- Toothed sheet for the rotor of a 200-step motor. A stack makes a core 8 mm long, and two cores sit on one shaft with a magnet between them.
- Stator: bore 30, teeth at 7.2° pitch, each about 0.42 of the pitch wide. Gap to the rotor 0.07 a side.
- Shaft: knurled seat 10.6 across with a flat 4.4 from the axis. The seats' flats stand 90° apart, and the cores must end up half a tooth apart, whichever way up each goes on.
- Magnet: ring 28 × 12.5 on the core's inner face.
- Motion: 0.4 N m peak from both cores, up to 1,500 rpm.
- The sheets must hold together as a core before pressing.
- 600,000 a year.

Steps of 1.8° with a 7.2° stator pitch need 50 teeth. At 600,000 a year they are stamped, from 0.5 mm M400-50A. Grooves 1.1 wide leave teeth close to the stator's in width. They are 0.9 deep, so their floor lies at 28.06 across, just outside the magnet, and iron backs the whole ring.

The 0.07 gap is tighter than I trust a stack of loose sheets to hold, so the rim is ground to 29.86 after pressing, on the shaft's own centres.

The bore is 10.5, a 0.1 squeeze on the knurl, with a flat 4.38 from the axis. That flat lies under the middle of a tooth. Shaft flats 90° apart are 12.5 teeth apart, so the half-tooth offset follows, and the sheet is symmetrical when turned over. Five half-sheared pegs on a 20 mm circle, 0.02 larger than their pits, lock the core together.

CAD program (FreeCAD, mm):

```python
"""Rotor lamination."""

import math

import FreeCAD as App
import Part
from FreeCAD import Vector

SHEET = 0.5
BORE_D = 30
PEG_D = 2  # half-sheared pegs interlock the sheets; the end sheet of each pack is pierced instead
PEG_H = 0.25
PEG_GRIP = 0.02  # the die is wider than the punch, so each peg comes out this much wider than its pit
TEETH = 50
TOOTH_ANGLE = 360 / TEETH
GROOVE_W = 1.1  # leaves teeth of 0.42 of the pitch
GROOVE_DEPTH = 0.9
AIR_GAP = 0.07
ROTOR_D = BORE_D - 2 * AIR_GAP
ROTOR_PEGS = 5
ROTOR_PEG_CIRCLE = 20
KNURL_D = 10.6  # the straight knurl is drawn as a plain seat
CORE_BORE = KNURL_D - 0.1
CORE_FLAT = 4.4  # from the axis; a flat on each seat clocks its core, whichever way up that goes on
CORE_FLAT_GRIP = 0.02


def turned(point, degrees):
    """A point of the XY plane, turned about the motor's axis."""
    c, s = math.cos(math.radians(degrees)), math.sin(math.radians(degrees))
    return Vector(point[0] * c - point[1] * s, point[0] * s + point[1] * c, 0)


ROTOR_GROOVES = [TOOTH_ANGLE * (k + 0.5) for k in range(TEETH)]
ROTOR_GROOVE_END = ROTOR_D / 2 - GROOVE_DEPTH + GROOVE_W / 2
ROTOR_PEG_POINTS = [turned((ROTOR_PEG_CIRCLE / 2, 0), 360 / ROTOR_PEGS * k) for k in range(ROTOR_PEGS)]


def core_bore():
    """A round hole with a flat toward +X, under the middle of a tooth."""
    r = CORE_BORE / 2
    x = CORE_FLAT - CORE_FLAT_GRIP
    y = math.sqrt(r**2 - x**2)
    top, bottom = Vector(x, y, 0), Vector(x, -y, 0)
    arc = Part.Arc(top, Vector(-r, 0, 0), bottom).toShape()
    flat = Part.LineSegment(bottom, top).toShape()
    return Part.Face(Part.Wire([arc, flat]))


def rotor_plan():
    r = ROTOR_D / 2
    w = GROOVE_W / 2
    mouth = math.sqrt(r**2 - w**2)  # where the sides of a groove meet the rim
    edges = []
    for angle in ROTOR_GROOVES:
        p1 = turned((mouth, -w), angle)
        p2 = turned((ROTOR_GROOVE_END, -w), angle)
        p3 = turned((ROTOR_GROOVE_END - w, 0), angle)
        p4 = turned((ROTOR_GROOVE_END, w), angle)
        p5 = turned((mouth, w), angle)
        tip = turned((r, 0), angle + TOOTH_ANGLE / 2)
        p6 = turned((mouth, -w), angle + TOOTH_ANGLE)
        edges += [
            Part.LineSegment(p1, p2).toShape(),
            Part.Arc(p2, p3, p4).toShape(),
            Part.LineSegment(p4, p5).toShape(),
            Part.Arc(p5, tip, p6).toShape(),
        ]
    return Part.Face(Part.Wire(edges)).cut(core_bore())


plan = rotor_plan()

sheet = plan.extrude(Vector(0, 0, SHEET))
pegs = [
    Part.makeCylinder((PEG_D + PEG_GRIP) / 2, 2 * PEG_H, p + Vector(0, 0, SHEET - PEG_H))
    for p in ROTOR_PEG_POINTS
]
pits = [Part.makeCylinder(PEG_D / 2, 2 * PEG_H, p - Vector(0, 0, PEG_H)) for p in ROTOR_PEG_POINTS]
sheet = sheet.multiFuse(pegs).removeSplitter()
for pit in pits:
    sheet = sheet.cut(pit)

result = sheet.removeSplitter()
Part.show(result)
```
